Two terminal screws of a current transformer are reached through holes in a shallow bay. This part closes the bay against fingers. Fitters take it off and press it on by hand; the wires enter elsewhere.

In millimetres from the centre of the bay's floor, z outward: the bay is 28 (x) by 34 (y), 4 deep, with side walls 2 thick. Its holes are 6.6 wide at x ±9.6, y 10.6. Each side wall has a pocket 0.8 deep, y -8.5 to 8.5, z 0 to 1.5, and at y 0 a notch 8.8 wide, open from z 2.2 outward.

A fixed tab, 2 (x) by 5 (y), rises at the centre to z 6. A 1.2 mm seal wire through its 1.5 mm hole at z 4 must keep the cover on.

Indoor switchboard, -15 to 50 °C, V-0. We need 20,000 a year.

The cover has to snap in, come out by hand and be sealable, so its own side walls are the springs. It is a tray of clear V-0 polycarbonate, 27.6 x 33.2 mm, injection moulded with two slides for the barbs and the undersides of the ears.

A slot and a slit free each side wall as an arm 17 mm long and 1.8 mm thick. Its barb laps 0.6 mm behind the bay's wall, 14.75 mm from the root: snapping in strains the arm by 1.5 x 1.8 x 0.6 / 14.75² = 0.7%, low enough for repeated use. The barb lies beyond the finger ear, where the arm moves further. The ears stand 0.7 mm out from the case.

Guards under the slots stop an arm that is pinched too far.

The tab passes a 3 x 6 mm hole, and the seal wire crosses just above the floor round it, which keeps the cover on.

The part in build123d (millimetres):

```python
"""Terminal cover. Clear tray, rim on z = 0. Two slots free its side walls as spring arms."""

from math import copysign
from build123d import *

THICK = 32
WALL = 2
FLOOR = THICK / 2 - WALL
PLAY = 0.2
DRAFT = 1
EDGE_R = 0.7
INSIDE_R = 0.5
BAY_H = 34
COVER_W, COVER_L, COVER_H, COVER_WALL = 2 * (FLOOR - PLAY), BAY_H - 4 * PLAY, 4.5, 1.2
PANEL_W, PANEL_L, HEADROOM = 15.6, 18, 1.8  # the cover's middle, between its catches
RING_D, RING_H, WELL_D, WELL_FLOOR_D, GROOVE_W, GROOVE_L = 14.4, 0.6, 12.6, 11.2, 4.4, 17
DIMPLE_D, DIMPLE_PITCH = 2.6, (10, 14.6)
EAR_W, EAR_T, EAR_X = 8, 2, 16.7
ARM_T = 1.8
BARB = 0.8
BARB_H = 1.2
BARB_W = 3.5
SLIT = 1
GUARD_X = 10.7
TAB_W = 5
TAB_T = 2
CUT = Mode.SUBTRACT
ON_BASE = (Align.CENTER, Align.CENTER, Align.MIN)


def drafted(plan, depth, angle=DRAFT, mode=Mode.ADD, blend=0):
    """Extrudes a sketch, its sides leaning in by the draft angle and the edges of its end blended."""
    for face in plan.faces():
        with BuildPart() as prism:
            extrude(face, depth)
            if angle:
                draft(prism.faces() - prism.faces().filter_by(Plane(face)), Plane(face), copysign(1, depth) * angle)
            if blend:
                fillet(prism.faces().sort_by(Axis(face.center(), face.normal_at()))[-1].edges(), blend)
        add(prism.part, mode=mode)


def cover_catch():
    """Finger ear on the cover's +x wall, and a barb beyond it, where the wall moves furthest."""
    edge = COVER_W / 2
    with BuildPart() as catch:
        with Locations((edge - BARB, 0, COVER_H + RING_H)):
            Box(EAR_X - edge + BARB, EAR_W, EAR_T + RING_H, align=(Align.MIN, Align.CENTER, Align.MAX))
        fillet(catch.edges().filter_by(Axis.Y).group_by(Axis.X)[-1].sort_by(Axis.Z)[-1], EDGE_R)
        with BuildSketch(Plane.XZ.offset(-EAR_W / 2)):
            Polygon((edge - BARB, 0), (edge, 0), (edge + BARB, BARB_H - PLAY), (edge + BARB, BARB_H), (edge - BARB, BARB_H), align=None)
        extrude(amount=-BARB_W)
    return catch.part


# Each arm is slit free at one end only
catch, inside, floor = cover_catch(), COVER_W - 2 * ARM_T, HEADROOM + COVER_WALL
band = (COVER_L - PANEL_L) / 2 - 2 * COVER_WALL
with BuildPart() as cover:
    with BuildSketch():
        RectangleRounded(COVER_W, COVER_L, EDGE_R)
    extrude(amount=COVER_H, taper=DRAFT)
    with BuildSketch(mode=Mode.PRIVATE) as ends:
        with GridLocations(0, COVER_L - 2 * COVER_WALL - band, 1, 2):
            Rectangle(inside, band)
    drafted(ends.sketch, COVER_H - COVER_WALL, mode=CUT, blend=INSIDE_R)
    Box(inside, PANEL_L, HEADROOM, align=ON_BASE, mode=CUT)
    with BuildSketch(Plane.XY.offset(HEADROOM), mode=Mode.PRIVATE) as slots:
        with GridLocations((inside + PANEL_W) / 2, 0, 2, 1):
            Rectangle((inside - PANEL_W) / 2, PANEL_L)
        with PolarLocations(0, 2), Locations((inside / 2, PANEL_L / 2)):
            Rectangle(2 * COVER_WALL, SLIT, align=(Align.MIN, Align.MAX))
    drafted(slots.sketch, COVER_H, -DRAFT, CUT)
    with PolarLocations(0, 2):
        add(catch)
        with Locations((inside / 2, PANEL_L / 2)):
            Box(2 * COVER_WALL, SLIT, HEADROOM, align=(Align.MIN, Align.MAX, Align.MIN), mode=CUT)
    with Locations((0, 0, HEADROOM)):  # guards close the slots and stop the pinched arms
        Box(2 * GUARD_X, PANEL_L + COVER_WALL, COVER_WALL, align=ON_BASE)
    with Locations((0, 0, COVER_H)):
        Cylinder(RING_D / 2, RING_H, align=ON_BASE)
    with Locations((0, 0, floor)):
        Cone(WELL_FLOOR_D / 2, WELL_D / 2, COVER_H + RING_H - floor, align=ON_BASE, mode=CUT)
        Box(GROOVE_W, GROOVE_L, COVER_H, align=ON_BASE, mode=CUT)
        with GridLocations(*DIMPLE_PITCH, 2, 2):
            Cylinder(DIMPLE_D / 2, COVER_H, align=ON_BASE, mode=CUT)
    Box(TAB_T + 1, TAB_W + 1, COVER_H, align=ON_BASE, mode=CUT)

result = cover.part
```
